Two levers, the block between them and two fixed anchors form the drive of a piezo stage. One elastic part must join all five, without play or friction. x runs along the drive from its middle, y up; the layout repeats after a half turn.
- Clamped zones: block to x 4.8, lever x 6.3 to 28.7, anchor from x 30.2.
- Each lever turns ±0.12° in use and 0.38° at the stops.
- With the platform blocked, each lever presses 364 N along the part and 90 N across it.
- M2 screws pass at (9.5, ±5), (15.7, 4.4), (25.5, ±5) and (34.8, -4.4); M2.5 at (33.6, 0) and (0, 5.1); M1.6 at the centre.
- 2 mm dowels locate it at (14, -2), (19.5, -5), (35, 4.4) and (3.1, -1.5).
- It lies in a seat 77.3 x 17.4 mm, with corners of 3 mm radius.
- 100 a year.

One flat strip gives all four hinges, and its dowel holes place the pieces whose edges bound each hinge. The free spans between the clamped zones are 1.5 mm long.

Thickness is the real choice. Hard 301 at 0.3 mm bends to 200,000 x 0.3 x 0.0067 / (2 x 1.5) = 134 MPa at the stops. The blocked load adds 364 / (16 x 0.3) = 76 MPa along the strip, and 90 x 0.75 / 0.24 = 280 MPa from the force across it. Even the sum, 490 MPa, is safe for hard spring steel. Thicker strip would resist the levers more, with the cube of its thickness.

The strip is 77 x 16 mm and has its full height at every hinge, because no hole falls in a free span. It is laser cut. The screw holes have clearance and locate nothing. The eight dowel holes are reamed to 2.02 mm, because they set the lever arms.

The model, in build123d:

```python
"""Hinge strip. z = 0 is the levers' front face; the strip lies 3.8 mm behind it."""

from build123d import *

M1_6 = (1.6, 0.35, 1.25, 1.8)
M2 = (2, 0.4, 1.6, 2.4)
M2_5 = (2.5, 0.45, 2.05, 2.9)
DOWEL_D = 2
INSERT_R = 2.7
PLATE_T = 3.8
END_SCREW = 33.6
BLOCK_SCREW = 5.1
STRIP_L = 77
STRIP_H = 16
STRIP_T = 0.3
STRIP_BACK = PLATE_T + STRIP_T
INNER_SCREWS = [(9.5, -5), (9.5, 5), (15.7, 4.4)]
OUTER_SCREWS = [(25.5, -5), (25.5, 5)]
LEVER_SCREWS = INNER_SCREWS + OUTER_SCREWS
ANCHOR_SCREW = (34.8, -4.4)  # clamps the strip at the anchor while the drive is out of the stage
LEVER_DOWELS, BLOCK_DOWELS, ANCHOR_DOWEL = [(14, -2), (19.5, -5)], [(3.1, -1.5), (-3.1, 1.5)], (35, 4.4)  # ISO 2338 2 x 4
SLIP_D = DOWEL_D + 0.02
END_SCREWS = [(-END_SCREW, 0), (END_SCREW, 0)]
FACE = Plane.XY
BLOCK_SCREWS = [(0, -BLOCK_SCREW), (0, BLOCK_SCREW)]


def both_ends(places):
    """The places, and their fellows in the other half of the strip."""
    return [(k * x, k * y) for k in (1, -1) for x, y in places]


STRIP_HOLES = [(both_ends([*LEVER_SCREWS, ANCHOR_SCREW]), M2[3]), (END_SCREWS + BLOCK_SCREWS, M2_5[3]), ([(0, 0)], M1_6[3])]
STRIP_DOWELS = both_ends([*LEVER_DOWELS, ANCHOR_DOWEL]) + BLOCK_DOWELS

with BuildPart() as strip:
    with BuildSketch(FACE.offset(-STRIP_BACK)):
        RectangleRounded(STRIP_L, STRIP_H, INSERT_R)
        for places, d in [*STRIP_HOLES, (STRIP_DOWELS, SLIP_D)]:
            with Locations(*places):
                Circle(d / 2, mode=Mode.SUBTRACT)
    extrude(amount=STRIP_T)

result = strip.part
```
